The tube legs of a small outdoor grill need feet that protect both the tube's end and the patio.
- Tube: 15 mm outside, plated, cut square, leaning 16° from upright.
- The middle of the tube's end must stand 4.7 mm above the ground.
- Load: up to 57 N on one foot.
- It goes on by hand and stays on when the grill is lifted and carried.
- Sun, rain, frost, warm slabs.
- Four per grill, 400,000 a year.

Rubber grips a plated tube without glue, and EPDM stands sun and frost. It is moulded in one piece.

The bore is 14.6 mm, so a 15 mm tube stretches it by under 3%, and it is 11 mm deep. A small ring inside, 9 mm up from the bottom, narrows it to 14 mm and adds grip at one place, so the foot still goes on by hand. The lip is rounded to start the tube.

Since the leg leans, the foot stands on the inner edge of its bottom. That edge is rounded to 3 mm to give a soft, round contact instead of a corner. With a 3 mm floor and 18 mm outside, the tube's middle comes to 6 × sin 16° + 3 = 4.7 mm above the ground. The wall is 1.7 mm.

The model, in OpenSCAD:

```openscad
// Foot.

$fn = 96;

LEG_D = 15;
FOOT_D = 18;
FOOT_H = 14;
FOOT_FLOOR = 3;
FOOT_EDGE = 3;
FOOT_LIP = 0.5;
FOOT_GRIP = 0.4;
// a ring inside grips the tube
FOOT_RING_Z = 9;
FOOT_RING_R = 0.8;
FOOT_RING_H = 0.3;

bore_r = (LEG_D - FOOT_GRIP) / 2;

// points of a quarter circle, counterclockwise from angle a
function quarter(x, y, r, a) =
    [for (i = [0 : $fn / 4]) [x + r * cos(a + i * 360 / $fn), y + r * sin(a + i * 360 / $fn)]];

module foot() {
    polygon(concat(
        [[0, 0]],
        quarter(FOOT_D / 2 - FOOT_EDGE, FOOT_EDGE, FOOT_EDGE, -90),
        quarter(FOOT_D / 2 - FOOT_LIP, FOOT_H - FOOT_LIP, FOOT_LIP, 0),
        quarter(bore_r + FOOT_LIP, FOOT_H - FOOT_LIP, FOOT_LIP, 90),
        [[bore_r, FOOT_FLOOR], [0, FOOT_FLOOR]]
    ));
}

module ring() {
    translate([bore_r - FOOT_RING_H + FOOT_RING_R, FOOT_RING_Z])
        circle(r = FOOT_RING_R);
}

rotate_extrude()
    union() {
        foot();
        ring();
    }
```
